The impeller of an upright slurry pump that empties mine sumps. Heights are from the top of the wear plate below it.
- Wear plate: flat, with a 150 mm inlet. Running clearance 2 mm.
- A fixed plate lies above, its underside at 75.
- The wall round it is 306 mm in inside diameter; at least 25 mm must stay free for stones.
- Shaft: 30 mm, from above, with an 8 × 7 × 45 key. The shaft's shim bears on the hub at 75, and a 50 mm washer clamps it from below at 24.
- 2,000 rpm, clockwise seen from above; 210 N m, peak 270; 200 m³/h at up to 4 bar.
- Stones come through slots of 22 × 53 mm. The water is acid.
- Thrust on the shaft's bearings should stay low.
- 50 a year.

Grit and acid water together call for a steel that resists rust and can be hardened: 420 stainless, investment-cast. The vanes stand straight along the axis, so a two-part wax die releases them.

The diameter is 250 mm, which leaves about 28 mm to the wall. Five swept vanes, 9 mm thick and 55 high, are open toward the wear plate. Stones find wide passages, and shims can close the gap again as the vanes wear.

Pressure behind the 10 mm shroud would push the impeller down, so ten back vanes, 6 mm high, throw the slurry out there. They pass the fixed plate at 2 mm.

The hub is 56 mm across. At 270 N m the key presses with 18 kN, about 160 MPa on the 3 × 37 mm of its flank that bear in the hub. Hub faces, bore and keyway are machined before hardening, and the bore is ground after it.

The model, in build123d:

```python
"""Impeller, about z, with its inlet side down. The top of the wear plate lies at z = 148."""

import math
from build123d import *

X, Y, Z = Vector(1, 0, 0), Vector(0, 1, 0), Vector(0, 0, 1)
UP = (Align.CENTER, Align.CENTER, Align.MIN)
CUT = Mode.SUBTRACT
PUMP_SEAT = 30
IMPELLER_KEY = (8, 7, 45)
IMPELLER_D, IMPELLER_VANES, VANE_T, VANE_Z, SHROUD_T, IMPELLER_HUB = 250, 5, 9, (150, 205), 10, (56, 172, 223)
BACK_VANES, BACK_VANE, BACK_VANE_R = 10, (6, 6), (40, 122)  # wide and high; they pump the pressure off the shroud's back, which leaves 2 to 4.5 kN of thrust at 4 bar


def seat(at, way, x=None):
    """A place whose z points along way."""
    way = Vector(way)
    return Plane(Vector(at), x_dir=x or (Y if abs(way.X) > 0.99 else X - way * way.dot(X) / way.dot(way)), z_dir=way).location


def polar(r, degrees):
    return r * math.cos(math.radians(degrees)), r * math.sin(math.radians(degrees))


def outline(points):
    """A face on XY through corners (x, y) or (x, y, radius)."""
    spans = []
    for before, here, after in zip(points[-1:] + points[:-1], points, points[1:] + points[:1]):
        p, r = Vector(*here[:2]), here[2] if len(here) > 2 else 0
        a, b = (Vector(*before[:2]) - p).normalized(), (Vector(*after[:2]) - p).normalized()
        half = math.radians(a.get_angle(b)) / 2
        spans.append([p + a * (r / math.tan(half)), p + (a + b).normalized() * (r / math.sin(half) - r), p + b * (r / math.tan(half))] if r else [p])
    edges = []
    for span, following in zip(spans, spans[1:] + spans[:1]):
        edges += [Edge.make_three_point_arc(*span)] if len(span) > 1 else []
        edges += [Edge.make_line(span[-1], following[0])] if (span[-1] - following[0]).length > 1e-6 else []
    face = Face(Wire(edges))
    return face if face.normal_at().Z > 0 else -face


def block(x, y, z, mode=Mode.ADD, r=0):
    """A box from and to on each axis, its upright edges rounded by r."""
    spots = [(x[0], y[0], r), (x[1], y[0], r), (x[1], y[1], r), (x[0], y[1], r)]
    extrude(outline(spots).moved(Pos(0, 0, z[0])), z[1] - z[0], dir=Z, mode=mode)


def rod(at, way, d, length, mode=Mode.ADD):
    with Locations(seat(at, way)):
        Cylinder(d / 2, length, align=UP, mode=mode)


def turned(profile):
    """Revolves a half section of (radius, z) about z."""
    revolve(outline(profile).moved(Plane.XZ.location), Axis.Z)


def key_top(d):
    return d / 2 + 3.3


def keyed_bore(d, key, low, high):
    rod((0, 0, low), Z, d, high - low, CUT)
    block((0, key_top(d)), (-key[0] / 2, key[0] / 2), (low, high), CUT)


def impeller_blank():
    """Back shroud with its back vanes, hub and backward-swept vanes, open toward the wear plate; it turns clockwise seen from above."""
    hub, low, top = IMPELLER_HUB
    spine = [polar(r, a) for r, a in ((50, 0), (88, 42), (IMPELLER_D / 2 - VANE_T / 2 - 2.5, 84))]
    with BuildPart(mode=Mode.PRIVATE) as impeller:
        turned([(0, low), (hub / 2, low), (hub / 2, VANE_Z[1], 6), (IMPELLER_D / 2, VANE_Z[1]), (IMPELLER_D / 2, VANE_Z[1] + SHROUD_T), (hub / 2, VANE_Z[1] + SHROUD_T, 6), (hub / 2, top), (0, top)])
        with BuildSketch(Plane.XY.offset(VANE_Z[0])):
            with PolarLocations(0, IMPELLER_VANES):
                SlotArc(Edge.make_three_point_arc(*spine), VANE_T)
        extrude(amount=VANE_Z[1] - VANE_Z[0])
        shroud = impeller.faces().filter_by(Plane.XY).filter_by_position(Axis.Z, VANE_Z[1], VANE_Z[1])[0]
        fillet([edge for wire in shroud.inner_wires() for edge in wire.edges() if len(wire.edges()) > 1], 2)
        with BuildSketch(Plane.XY.offset(VANE_Z[1] + SHROUD_T)):
            with PolarLocations(sum(BACK_VANE_R) / 2, BACK_VANES, 180 / BACK_VANES):
                SlotOverall(BACK_VANE_R[1] - BACK_VANE_R[0], BACK_VANE[0])
        extrude(amount=BACK_VANE[1])
        back = impeller.faces().filter_by(Plane.XY).filter_by_position(Axis.Z, VANE_Z[1] + SHROUD_T, VANE_Z[1] + SHROUD_T)[0]
        fillet([edge for wire in back.inner_wires() for edge in wire.edges() if len(wire.edges()) > 1], 1.5)
    return impeller.part


with BuildPart() as impeller:
    add(impeller_blank())
    keyed_bore(PUMP_SEAT, IMPELLER_KEY, *IMPELLER_HUB[1:])

result = impeller.part
```
